- Seals the large front cover of an inverter that hangs in garages and under eaves. IP65 is required.
- It goes round an opening 366 x 414 with corners R8, in a flat metal frame. All distances below count from the opening's edge, in mm.
- The cover's inner face stops 4.1 from the frame, on metal seats at twelve M4 screws.
- The screws stand 12.5 outside the opening at the top and sides, and 13 at the bottom. Round each, the cover has a dimple that is 10.2 across where it leaves the inner face.
- Between screws, up to 176 apart, the sheet cover can bow outward by an estimated 0.35.
- The cover is 1.5 mm aluminium, so the seal must press lightly.
- One a unit, 60,000 a year.

A thin cover bows between its screws, so the seal must be soft and thick enough to follow it. I use closed-cell EPDM foam, 6 mm thick. In the 4.1 mm gap it is squeezed (6 − 4.1) / 6 = 32%. Where the cover bows 0.35 it still has 26%, an estimate to be tested.

The foam is of a soft grade, 14 to 24 kPa at a squeeze of 25%. At 32% it presses about a third harder, up to some 32 kPa. The ring's middle line is 1.57 m long, so it pushes with at most about 1,570 × 6 × 0.032 = 301 N, or 25 N a screw.

It is 6 mm wide and starts 0.5 outside the opening, so its outer edge is at 6.5. The dimples begin at 12.5 − 5.1 = 7.4, which leaves 0.9. A strip 2 mm wider would reach 1.1 under them and be squeezed to half its height there.

The ring is die cut in one piece, 379 x 427 outside, with corners R8.5 inside and R14.5 outside. A ring made up from strips would waste less foam, but every joint could leak.

The model, in build123d:

```python
"""Upper gasket."""

from typing import NamedTuple
from build123d import *

class Zone(NamedTuple):
    """A rectangle seen from the front: x from the middle, heights from the bottom of the inverter's front."""
    left: float
    right: float
    low: float
    high: float

    @property
    def size(self):
        return self.right - self.left, self.high - self.low

    @property
    def middle(self):
        return (self.left + self.right) / 2, (self.low + self.high) / 2

    @property
    def corners(self):
        return grid((self.left, self.right), (self.low, self.high))

    def grown(self, by):
        return Zone(self.left - by, self.right + by, self.low - by, self.high + by)

    def holds(self, spots):
        return [(x, h) for x, h in spots if self.left < x < self.right and self.low < h < self.high]

    def local(self, spots):
        """The spots as measured from this zone's middle."""
        return [(spot[0] - self.middle[0], spot[1] - self.middle[1]) for spot in spots]


def grid(xs, heights):
    return [(x, h) for h in heights for x in xs]


UPPER_MOUTH = Zone(-183, 183, 217, 631)
MOUTH_R = 8
FOAM_W, FOAM_T, FOAM_LAND = 6, 6, 0.5


def band(zone, r, wide):
    """A closed strip along the zone's outline, about the zone's middle."""
    with BuildSketch() as strip:
        RectangleRounded(*zone.grown(wide / 2).size, r + wide / 2)
        RectangleRounded(*zone.grown(-wide / 2).size, r - wide / 2, mode=Mode.SUBTRACT)
    return strip.sketch


def gasket(line, r, wide, thick):
    with BuildPart() as seal:
        extrude(band(line, r, wide), amount=thick)
    return seal.part


mouth = UPPER_MOUTH

out = FOAM_LAND + FOAM_W / 2

result = gasket(mouth.grown(out), MOUTH_R + out, FOAM_W, FOAM_T)
```
